- Driven by a handle shaft and an over-centre spring, it moves a switch's contacts and locks the cover unless OFF. One per unit, 2,000 a year.
- Datum: shaft axis; x right, y up, seen from the duct side, at ON. OFF is 60° anticlockwise, dead centre halfway.
- Shaft: 13.92 mm, flats 8 apart, leaning 30° clockwise from upright. Welded joint.
- Spring: 355 N on a 6 mm rivet, 32 out at -65°.
- Stop: fixed tab 22 wide, 30.5 to 33.5 out at +55°.
- Contact finger: x -31.5 to -28.5, y -16 to +2. Closing lifts it 22 mm to there. Opening must push it down from 27° on, so that welded contacts stop the hand. Up to 600 N either way.
- Keeper: fixed plate just behind the crank, on its cover side, x -38 to -16, from y 39.5 up. The crank must lie in front of it at ON and clear it at OFF.

Everything the crank touches lies in or beside one plane, so a single flat profile can do all the jobs. I laser-cut it from 3 mm S355, which welds readily to the shaft, and blacken the pair afterwards.

A fork takes the contact finger. Its opening jaw is cut back by 27°, so it reaches the finger 3° before dead centre, while the hand still drives the crank. The closing jaw stands 0.4 mm below the finger at ON, which lets the crank rest on its stop and not on the contacts. That jaw is 11.6 mm deep at its root, 24 mm from where the finger first meets it: 600 x 24 / 67 mm³ = 215 MPa.

A lobe of 55 mm radius passes in front of the keeper at ON. At OFF it has turned more than 3 mm clear, and the cover can open.

The stop notch has flanks that lie parallel to the tab at each end of the swing, so the blow lands on a face. The shaft hole has 0.05 mm clearance all round, and the rivet hole is 6.1 mm.

CAD program (OpenSCAD, mm):

```openscad
/* Crank. As it lies at ON: interlock lobe, opening jaw, closing jaw, spring arm, and a notch whose flanks meet the fixed stop tab.
The opening jaw takes the finger before dead centre, so that welded contacts keep the handle from OFF. */

$fn = 96;

PLATE = 3;
PIVOT_Z = 195;
FINGER_X = 30;
FINGER_Z = 55;
FINGER_W = 18;
FINGER_PLAY = 0.4;
SPIGOT_D = 6;
LEAN = 30;
PICK_UP = 27;
HUB_Z = 257;
SHAFT_D = 14;
JOURNAL_D = 13.92;
SHAFT_FLATS = 8;
CRANK_R = 32;
DEAD_CENTRE = -35;
STOP_R = 32;
STOP_W = 22;
FILLET = 2;

over = PIVOT_Z + FINGER_Z + FINGER_W / 2 - HUB_Z;
under = over - FINGER_W - FINGER_PLAY;

function polar(r, angle) = [r * cos(angle), r * sin(angle)];

function turned(angle, points) = [
    for (p = points)
        [p[0] * cos(angle) - p[1] * sin(angle), p[0] * sin(angle) + p[1] * cos(angle)]
];

// Centre of the circle through three points.
function centre(a, b, c) =
    let (u = b - a, v = c - a)
    a + [v[1] * (u * u) - u[1] * (v * v), u[0] * (v * v) - v[0] * (u * u)] / (2 * cross(u, v));

// Points between the ends of the counterclockwise arc from a through b to c.
function arc(a, b, c, n = 72) =
    let (
        m = centre(a, b, c),
        r = norm(a - m),
        from = atan2(a[1] - m[1], a[0] - m[0]),
        to = atan2(c[1] - m[1], c[0] - m[0])
    )
    [for (i = [1 : n - 1]) m + polar(r, from + (to - from) * i / n)];

// The double-D section of the shaft's ends.
module flats(play = 0) {
    intersection() {
        circle(JOURNAL_D / 2 + play);
        square([SHAFT_FLATS + 2 * play, 2 * SHAFT_D], center = true);
    }
}

// Rounds the outer corners, then the inner ones.
module rounded(r) {
    offset(r = -r) offset(delta = r)
        offset(r = r) offset(delta = -r)
            children();
}

edge = concat(
    turned(-PICK_UP, [[-55, over + 4.5], [-FINGER_X - 2, over], [-20, over]]),
    [[-20, under], [-54, under], [-54, under - 9]],
    turned(DEAD_CENTRE - LEAN, [
        [CRANK_R - 10, -21], [CRANK_R + 3, -7.5], [CRANK_R + 7.5, -3],
        [CRANK_R + 7.5, 3], [CRANK_R + 3, 7.5]
    ]),
    turned(DEAD_CENTRE - 2 * LEAN, [
        [STOP_W / 2 + 4, STOP_R + 4], [STOP_W / 2, STOP_R + 4], [STOP_W / 2, 24]
    ]),
    [polar(26, DEAD_CENTRE + 90 - LEAN)],
    turned(DEAD_CENTRE, [[-STOP_W / 2, 24], [-STOP_W / 2, STOP_R + 4]]),
    [polar(55, 78)]
);

module crank() {
    linear_extrude(PLATE)
        difference() {
            rounded(FILLET)
                polygon(concat(edge, arc(edge[len(edge) - 1], polar(55, 115), edge[0])));
            rotate(-LEAN)
                flats(0.05);
            translate(polar(CRANK_R, DEAD_CENTRE - LEAN))
                circle(SPIGOT_D / 2 + 0.05);
        }
}

crank();
```
